Grippers bolt to this piece, and it bolts to the underside of a robot's last reducer. On the robot's side there is a rotating face 174 mm across with a 76 mm bore, which must be closed. The face has eight M8 threads on 156 mm, the first at −10°, and an 8 mm dowel at 58 mm radius and 60°. An O-ring in the reducer's face seals the joint.

On the gripper's side the pattern is ISO 9409-1-125-6-M10: an 80 mm pilot, six M10 on 125 mm starting at 30°, and a 10 mm pin at 0°. Nothing may stand proud of that face. A setting gauge puts a 6 mm pin into the rim at −90°, 9 mm from the reducer.

It carries 140 kg, a peak torque of 1,225 N m, and about 830 N m of tilting when the arm swings. Make 400 a year.

I turn a solid disc from C45 bar, 174 mm across and 18 mm thick. A 14 mm spigot of 75.94 mm centres it in the reducer's bore. With no hole through the middle, it closes the reducer too.

The 80 mm pilot is 8 mm deep. The six M10 threads run through the full 18 mm, which is 1.8 diameters of steel thread.

The eight M8 heads may not stand above the gripper's face, so their holes have 15 mm counterbores, 8.5 mm deep. These leave 1.5 mm to the rim, and 0.5 mm at its chamfer. The heads are 8 mm high, so if the depth were 8 mm too, a counterbore cut 0.1 mm shallow would let one stand proud by as much. At 8.5 mm they lie 0.5 mm under the face, with 9.5 mm of steel beneath them. The screws hold the torque by friction: 1,225 N m at 78 mm radius is about 2 kN each, or 13 kN of clamping at a coefficient of 0.15. The dowel sits in a short radial slot, since the spigot already centres.

Pilot, pin hole, slot and threads are cut in one set-up, so the gripper's angle follows from one clamping. Its centring does not, since the spigot and the face round it are turned from the other side. They are cut first, and soft jaws bored in place then hold the disc by the spigot, against that face, so that the pilot runs true to it.

The part in FreeCAD (millimetres):

```python
"""Tool flange. z = 0 is the reducer's face and z points to the gripper, which is down on the robot; angles are seen from the gripper's side."""

import math
import FreeCAD as App
import Part
from FreeCAD import Vector


def polar(r, angle):
    return r * math.cos(math.radians(angle)), r * math.sin(math.radians(angle))


def ring(d, count, first=0):
    return [polar(d / 2, first + 360 * k / count) for k in range(count)]


CLEAR = 9  # M8
HEAD = 13  # ISO 4762
PLAY = 0.06
SLOT_PLAY = 1
WRIST_ZERO_PIN = 6
OUTPUT_D = 174
OUTPUT_BORE = 76
OUTPUT_AT = ring(156, 8, -10)
OUTPUT_DOWEL_AT = 58, 60  # radius, angle
COVER_T = 18
TOOL_AT, TOOL_PIN_AT, TOOL_PILOT = ring(125, 6, 30), [(62.5, 0)], 80  # ISO 9409-1-125-6-M10
TOOL_FLANGE = [
    (0, -14),
    (OUTPUT_BORE - PLAY - 2, -14),
    (OUTPUT_BORE - PLAY, -13),
    (OUTPUT_BORE - PLAY, 0),
    (OUTPUT_D - 2, 0),
    (OUTPUT_D, 1),
    (OUTPUT_D, COVER_T - 1),
    (OUTPUT_D - 2, COVER_T),
    (TOOL_PILOT, COVER_T),
    (TOOL_PILOT, COVER_T - 8),
    (0, COVER_T - 8),
]


def turned(outline):
    """Revolves an outline of (diameter, z) about the z axis."""
    corners = [Vector(d / 2, 0, z) for d, z in outline]
    section = Part.Face(Part.makePolygon(corners + corners[:1]))
    return section.revolve(Vector(0, 0, 0), Vector(0, 0, 1), 360)


def drill(at, d, depth):
    """Cutters that go down from the gripper's face."""
    return [Part.makeCylinder(d / 2, depth, Vector(x, y, COVER_T - depth)) for x, y in at]


def slot(at, width, depth):
    """A cutter for a slot that lies along the radius."""
    (middle, angle), r = at, width / 2
    inner, outer = middle - SLOT_PLAY, middle + SLOT_PLAY
    a, b = Vector(inner, -r, 0), Vector(outer, -r, 0)
    c, d = Vector(outer, r, 0), Vector(inner, r, 0)
    outline = Part.Wire([
        Part.LineSegment(a, b).toShape(),
        Part.Arc(b, Vector(outer + r, 0, 0), c).toShape(),
        Part.LineSegment(c, d).toShape(),
        Part.Arc(d, Vector(inner - r, 0, 0), a).toShape(),
    ])
    cutter = Part.Face(outline).extrude(Vector(0, 0, depth))
    return cutter.rotated(Vector(0, 0, 0), Vector(0, 0, 1), angle)


flange = turned(TOOL_FLANGE)
flange = flange.cut(slot(OUTPUT_DOWEL_AT, 8, COVER_T))

flange = flange.cut(drill(OUTPUT_AT, CLEAR, COVER_T))
flange = flange.cut(drill(OUTPUT_AT, HEAD + 2, 8.5))  # the heads, 8 high, lie 0.5 under the gripper's face
flange = flange.cut(drill(TOOL_AT + TOOL_PIN_AT, 10, COVER_T))

# for the setting gauge's pin: reamed 10 deep, drilled 2 deeper
inward = Vector(0, 1, 0)
pin_r = WRIST_ZERO_PIN / 2
pin_end = -OUTPUT_D / 2 + 10 + 2
pin_hole = Part.makeCylinder(pin_r, 13, Vector(0, pin_end - 13, COVER_T / 2), inward)
pin_tip = Part.makeCone(pin_r, 0, 0.3 * WRIST_ZERO_PIN, Vector(0, pin_end, COVER_T / 2), inward)
flange = flange.cut(pin_hole.fuse(pin_tip))

result = flange
Part.show(result)
```
